A wet thumb presses this part to unplug the handle of a floor sweeper, moving a steel latch plate 3.2 mm rearward against a force of up to 10 N. From the coupling's axis, with y to the rear and heights from the plate's middle, the plate ends in a dovetail 2.5 mm thick that widens from 12 mm at y −18 to 15 mm at y −21.7; the pocket round the button is 31.7 by 16.7 mm, centred 2.3 mm up, with its front edge at y −21.5. It must never come off the plate, must be easy to find, and is needed 20,000 times a year.

Moulding the button straight onto the dovetail leaves no joint to work loose. Acetal suits it: it slides well on the pocket's sides, takes up little water and can be coloured to stand out.

The pad is 31 by 16 mm with 4 mm corners, which leaves about 0.3 mm all round in the pocket. It is 3 mm thick and stands 1.5 mm proud at rest. Fully pressed, it sinks 1.7 mm below the pocket's edge, so the thumb can follow it through the whole stroke. Two rings 0.2 mm deep give grip.

Behind the pad a boss covers the dovetail by 1.4 mm above, below and at the sides, and at least 1.1 mm of plastic lies before its end. The gate sits on a small lug on the pad's back, away from the sides that slide.

CAD program (OpenSCAD, mm):

```openscad
// Release button.

$fn = 96;

PAD_W = 31;
PAD_H = 16;
PAD_R = 4;
PAD_Z = -38.2;
PAD_FACE = -23;
PAD_T = 3;
PAD_EDGE_R = 0.6;
PAD_RINGS = [7, 12];
PAD_RING_DEPTH = 0.2;
LATCH_Z = -40.5;
LATCH_T = 2.5;
DOVETAIL_W = [12, 15];
DOVETAIL_Y = [-18, -21.7];
DOVETAIL_COVER = 1.4;
DOVETAIL_R = 0.8;
PAD_LUG_X = -13;
PAD_LUG = [3.2, 2.2];
KEEPER_SIZE = [2.2, 13, 4.2, 1.8];
KEEPER_AT = [11.5, -14.2];

PAD_BACK = PAD_FACE + PAD_T;
middle = PAD_Z - LATCH_Z;
eps = 0.01;

// One corner of the pad, standing on its back, with the front edge rounded.
module pad_corner() {
    rotate_extrude()
        hull() {
            translate([0, -1]) square([PAD_R, PAD_T + 1 - PAD_EDGE_R]);
            square([PAD_R - PAD_EDGE_R, PAD_T]);
            translate([PAD_R - PAD_EDGE_R, PAD_T - PAD_EDGE_R]) circle(PAD_EDGE_R);
        }
}

module pad() {
    intersection() {
        translate([0, 0, middle])
            rotate([90, 0, 0])
                hull()
                    for (x = [-1, 1], y = [-1, 1])
                        translate([x * (PAD_W / 2 - PAD_R), y * (PAD_H / 2 - PAD_R), 0])
                            pad_corner();
        // the back falls away slightly to both sides of the plate
        rotate([90, 0, 90])
            linear_extrude(2 * PAD_W, center = true)
                polygon([[-PAD_T - 1, -PAD_H], [-0.3, -PAD_H], [0, 0], [-0.3, PAD_H], [-PAD_T - 1, PAD_H]]);
    }
}

module thumb_ring(d) {
    translate([0, 0, middle])
        rotate([90, 0, 0])
            rotate_extrude()
                polygon([
                    [d / 2 - 0.8, PAD_T],
                    [d / 2, PAD_T - PAD_RING_DEPTH],
                    [d / 2 + 0.8, PAD_T],
                    [d / 2 + 0.8, PAD_T + eps],
                    [d / 2 - 0.8, PAD_T + eps]
                ]);
}

// The pad, and the boss that takes the plate's dovetail. The origin lies on the pad's back,
// level with the plate's middle and 20 mm in front of the coupling's axis.
module button_body() {
    difference() {
        pad();
        for (d = PAD_RINGS)  // thumb rings
            thumb_ring(d);
    }
    rotate([90, 0, 0])
        translate([0, 0, PAD_BACK - DOVETAIL_Y[0]])
            linear_extrude(PAD_T) {
                square([DOVETAIL_W[1] + 2 * DOVETAIL_COVER, LATCH_T + 2 * DOVETAIL_COVER], center = true);
                translate([PAD_LUG_X, 0])  // a lug takes the gate, away from the sides that slide
                    square(PAD_LUG, center = true);
            }
}

// The latch plate's dovetail and neck, up to the shoulders that meet the keeper screw.
module latch_dovetail() {
    neck = KEEPER_AT[0] - KEEPER_SIZE[0] / 2 - 0.3;
    shoulder = KEEPER_AT[1] + KEEPER_SIZE[0] / 2;
    half = [
        [DOVETAIL_W[1] / 2, DOVETAIL_Y[1]],
        [DOVETAIL_W[0] / 2, DOVETAIL_Y[0]],
        [neck, DOVETAIL_Y[0] + 1.5],
        [neck, shoulder]
    ];
    linear_extrude(LATCH_T, center = true)
        offset(r = -DOVETAIL_R) offset(r = 2 * DOVETAIL_R) offset(delta = -DOVETAIL_R)
            polygon(concat(half, [for (i = [3:-1:0]) [-half[i][0], half[i][1]]]));
}

difference() {
    button_body();
    translate([0, -PAD_BACK, 0]) latch_dovetail();
}
```
